The wire feeder on a welding robot's arm sits in an open sheet case. Its lid must swing up for threading wire, and stay where it is left in any pose of the arm.

Measure from the case's rear end (x), hinge-side wall (y) and underside (z), in mm.

- The case is 345 long. Its end walls reach y = 165.5 and z = 198.5, with the lower outer corner cut away in a straight line from z = 27 at that edge to z = 6 at y = 142. The floor stops at y = 142 and the hinge-side wall at z = 165. The lid closes everything else.
- Two friction hinges of 0.8 N m each sit at x = 70 and 275, with their pins at y = −4, z = 166. Each takes two M4 clinch nuts in the lid, 24 apart and 14 above the pin.
- A quarter-turn latch with an M16 body hooks its 23 mm cam into the front wall at y = 130.
- Spatter and knocks; 500 a year.

Weight decides the material, since the hinges must hold the lid by friction. I use 5052-H32 aluminium, 1.5 mm thick, laser cut and bent. The lid weighs about 0.58 kg, with its centre 128 mm from the pins. It needs 0.58 × 9.81 × 0.128 = 0.73 N m, and about 0.8 with the latch. The two hinges give 1.6 N m in any pose.

One sheet forms the short hinge flap, the top and the outer side. The two upper bends have a 1.5 mm inside radius. The lower one has 22 mm and curls under the end walls' cut corners, so no sharp edge faces the operator. A 2 mm lip ends it, 2.5 mm short of the floor. With open ends, the curl would leave a gap of up to 13 mm at each cut corner, and spatter would get in. So a plate of the same sheet, tumbled smooth, is welded into each end of the curl, 2 mm inside the end wall. The plate follows the inside of the outer side, the curl and the lip. Its fourth edge runs straight from about z = 35 at the outer side to z = 14 above the lip, and so laps the end wall by about 4 mm along the cut. It swings out with the lid, clear of the end wall and the floor.

Four 5.4 mm holes take the clinch nuts. The 16.3 mm latch hole lies 22 mm from the front, so that the cam reaches through the wall. The outline is brushed to a 0.3 mm chamfer.

CAD program (OpenSCAD, mm):

```openscad
/*
Feeder lid, with its outer side lying flat.

x runs as in the brief, y upward from 22 above the case's underside, and z inward from the lid's outer face, which is at the brief's y = 170.
The sizes in FEEDER and LATCH count y from 40 inside the hinge-side wall, which is the far one.
*/

$fn = 192;
eps = 0.01;

BRUSHED_EDGE = 0.3;  // on bent pieces that are too large for the tumbler

FEEDER_LONG = 345;
FEEDER_FAR = -40;
FEEDER_NEAR = 130;
FEEDER_HIGH = 200;
FEEDER_SHEET = 2;
FEEDER_LID = 1.5;
FEEDER_ROUND = 22;

LID_HINGE_X = [70, 275];
LID_HINGE_Z = 166;
LID_HINGE_SCREW = 14;
LID_HINGE_SCREWS = [-12, 12];

LATCH_X = FEEDER_LONG - 22;
LATCH_Y = 90;
LATCH_THREAD = 16;

LID_LIP = 2;
CLINCH_HOLE = 5.4;
LID_CORNER = 1;

// gap to the end wall, and heights above the case's underside at the outer side and the lip
CURL_PLATE_GAP = 2;
CURL_PLATE_SIDE = 35;
CURL_PLATE_LIP = 14;
CURL_PLATE_INTO = 0.5;

thick = FEEDER_LID;
edge = BRUSHED_EDGE;
top = FEEDER_HIGH - FEEDER_ROUND;
deep = FEEDER_NEAR - FEEDER_FAR;
tight = 2 * thick;                // outside radius of the tight bends
curl = FEEDER_ROUND + thick;      // outside radius of the curl
hinge_edge = LID_HINGE_Z + 1 - FEEDER_ROUND;

// The sheet's section, thickness by length, with its four edges chamfered.
module section() {
    polygon([
        [edge, 0], [thick - edge, 0],
        [thick, edge], [thick, FEEDER_LONG - edge],
        [thick - edge, FEEDER_LONG], [edge, FEEDER_LONG],
        [0, FEEDER_LONG - edge], [0, edge]
    ]);
}

// The lid is drawn in profile, with its length along z.
module strip(length) {
    translate([-eps, 0, 0])
        rotate([90, 0, 90])
            linear_extrude(length + 2 * eps) section();
}

// A strip that ends in rounded corners, chamfered all round.
module flap(length) {
    hull() {
        strip(0);
        for (z = [LID_CORNER, FEEDER_LONG - LID_CORNER])
            translate([length - LID_CORNER, 0, z])
                rotate([-90, 0, 0]) {
                    cylinder(r = LID_CORNER - edge, h = thick);
                    translate([0, 0, edge])
                        cylinder(r = LID_CORNER, h = thick - 2 * edge);
                }
    }
}

module bend(radius) {
    rotate_extrude(angle = 90)
        translate([radius, 0]) section();
}

module folded() {
    // lip and curl
    translate([-FEEDER_ROUND, curl, 0]) rotate(90) flap(LID_LIP);
    translate([0, curl, 0]) rotate(180) bend(FEEDER_ROUND);

    // outer side
    strip(top - tight);
    translate([top - tight, tight, 0]) rotate(-90) bend(thick);

    // upper side
    translate([top, tight, 0]) rotate(90) strip(deep - 2 * tight);
    translate([top - tight, deep - tight, 0]) bend(thick);

    // far side, which carries the hinges
    translate([top - tight, deep, 0]) rotate(180)
        flap(top - tight - hinge_edge);
}

// Welded into the curl's ends, they cover the end walls' cut corners from inside; they are drawn a little into the sheet, so that they fuse with it.
module curl_plates() {
    skin = thick - CURL_PLATE_INTO;
    tip = curl + LID_LIP - CURL_PLATE_INTO;
    r = FEEDER_ROUND + CURL_PLATE_INTO;
    x = FEEDER_SHEET + CURL_PLATE_GAP;
    steps = 48;

    for (start = [x, FEEDER_LONG - x - thick])
        translate([0, 0, start])
            linear_extrude(thick)
                polygon(concat(
                    [
                        [CURL_PLATE_SIDE - FEEDER_ROUND, skin],
                        [CURL_PLATE_LIP - FEEDER_ROUND, tip],
                        [-r, tip]
                    ],
                    [for (i = [0 : steps])
                        let (a = 180 + 90 * i / steps)
                        [r * cos(a), curl + r * sin(a)]]
                ));
}

// Along and up the far side: those of the lid's leaves.
module hinge_screws() {
    for (x = LID_HINGE_X, u = LID_HINGE_SCREWS)
        translate([x + u, LID_HINGE_Z + LID_HINGE_SCREW - FEEDER_ROUND, deep - thick - 1])
            cylinder(d = CLINCH_HOLE, h = thick + 2);
}

module latch_hole() {
    translate([LATCH_X, top + 1, FEEDER_NEAR - LATCH_Y])
        rotate([90, 0, 0])
            cylinder(d = LATCH_THREAD + 0.3, h = thick + 2);
}

difference() {
    rotate([90, 0, 90]) {
        folded();
        curl_plates();
    }
    hinge_screws();
    latch_hole();
}
```
